On a survey drone, each of four motor mounts is joined to a carbon boom by a two-part clamp. This is the lower half, 1,200 a year. In mm: y along the boom from its end face, positive into the boom; x sideways from its axis.

- Boom: Ø16, wall 1, with a Ø3.1 hole in its underside at y 12. Power leads fill the bore, so nothing may enter it.
- Mount: a plastic neck, Ø16, from y -0.5 outward for at least 15. A Ø3 peg under it at y -8 reaches 9.6 from the axis.
- Upper half: four 3.4 holes at x ±12.5, y -9 and 19, for M3 × 10 screws from above, bearing 4.5 above the axis.
- The motor lifts up to 40 N, 59 beyond the boom's end, and must stay upright.
- The mount is taken off for repairs, so threads must last.

The section is the same all along, so the half is sawn from an extruded 6063-T6 profile and then drilled and tapped. At 1,200 a year, plus as many upper halves from the same profile, the die pays.

A length of 40 mm grips 25 mm of boom and 14.5 mm of neck. The shell is 2.2 mm thick round a 16 mm bore. Its flanges stop 0.5 mm short of the middle, so the screws close on the tubes and not on the flanges. Those flanges are 4 mm thick and give each M3 screw 4 mm of thread. At 0.4 N·m a screw pulls about 670 N.

Friction alone might let the motor turn round the boom. A rib along the crown, 6 mm wide, therefore has an M3 thread at y 12. A 5 mm screw in it ends 0.55 mm deep in the boom's 1 mm wall. The rib's top lies 12.45 mm from the axis for that: an M3 × 5 may be 0.24 mm over or under its length, and with the top at 12.2 mm, which puts the tip 0.8 mm deep, the longest would stand 0.04 mm in the leads' way. Here the longest ends 0.21 mm short of the bore, which is left for the profile's own tolerance, and the shortest still reaches 0.31 mm into the hole. But the round boom lies 0.15 mm lower at the hole's sides, where the screw holds, so that one has only 0.16 mm of hold, and with a rib 0.2 mm too thick it has none. So the half is tried by hand before the flange screws are tightened: if it still turns on the boom, it gets another screw from the box. A 3.1 mm hole at y -8 takes the neck's peg.

The part in FreeCAD (millimetres):

```python
"""Tapped clamp, drawn crown up, so turned over from its place under the boom. Here y = 0 is the middle of its length, 5 mm inside the boom's end."""

import FreeCAD as App
import Part
from FreeCAD import Vector

M3_CLOSE = 3.1
BOOM_D = 16
NECK_KEY, KEY_SCREW_Y = (-13, 3, 9.6), 7  # places in the clamp of the neck's pegs (with their diameter and top) and of the key screws, which clock the mount
KEY_SCREW, KEY_DEPTH, CLAMP_RIB = 5, 0.55, 6  # each key screw, even 0.24 over or under its length, ends inside the boom's wall, so that nothing enters the leads' way
CLAMP_CROWN = BOOM_D / 2 - KEY_DEPTH + KEY_SCREW
CLAMP_WALL, CLAMP_GAP, CLAMP_LUG, CLAMP_HALF, CLAMP_SCREW_X, CLAMP_LENGTH, CLAMP_SCREW_Y = 2.2, 0.5, 4, 16, 12.5, 40, 14  # screws at 0.4 N m, 670 N each


def oblong(u0, u1, v0, v1):
    """A bar along z, as long as the clamp."""
    return Part.makeBox(u1 - u0, v1 - v0, CLAMP_LENGTH, Vector(u0, v0, -CLAMP_LENGTH / 2))


def rod(radius):
    """A round bar along z, as long as the clamp."""
    return Part.makeCylinder(radius, CLAMP_LENGTH, Vector(0, 0, -CLAMP_LENGTH / 2))


def clamp_body():
    """The clamp without its holes, lying along z with its crown towards +y."""
    body = rod(BOOM_D / 2 + CLAMP_WALL).common(oblong(-CLAMP_HALF, CLAMP_HALF, CLAMP_GAP, CLAMP_CROWN))
    body = body.multiFuse([
        oblong(-CLAMP_HALF, CLAMP_HALF, CLAMP_GAP, CLAMP_GAP + CLAMP_LUG),
        oblong(-CLAMP_RIB / 2, CLAMP_RIB / 2, CLAMP_GAP, CLAMP_CROWN),
    ])
    body = body.cut(rod(BOOM_D / 2)).removeSplitter()
    corners = [
        e for e in body.Edges
        if e.BoundBox.ZLength > CLAMP_LENGTH - 0.1 and e.CenterOfMass.y > CLAMP_GAP + 1
    ]
    return body.makeFillet(0.5, corners)


def hole(radius, x, y):
    return Part.makeCylinder(radius, CLAMP_CROWN + 1, Vector(x, y, 0))


screw_hole = 3

half = clamp_body().rotated(Vector(0, 0, 0), Vector(1, 0, 0), 90)
holes = [
    hole(screw_hole / 2, x, y)
    for x in (-CLAMP_SCREW_X, CLAMP_SCREW_X)
    for y in (-CLAMP_SCREW_Y, CLAMP_SCREW_Y)
]
holes.append(hole(M3_CLOSE / 2, 0, NECK_KEY[0]))
holes.append(hole(1.5, 0, KEY_SCREW_Y))  # M3

result = half.cut(holes)
Part.show(result)
```
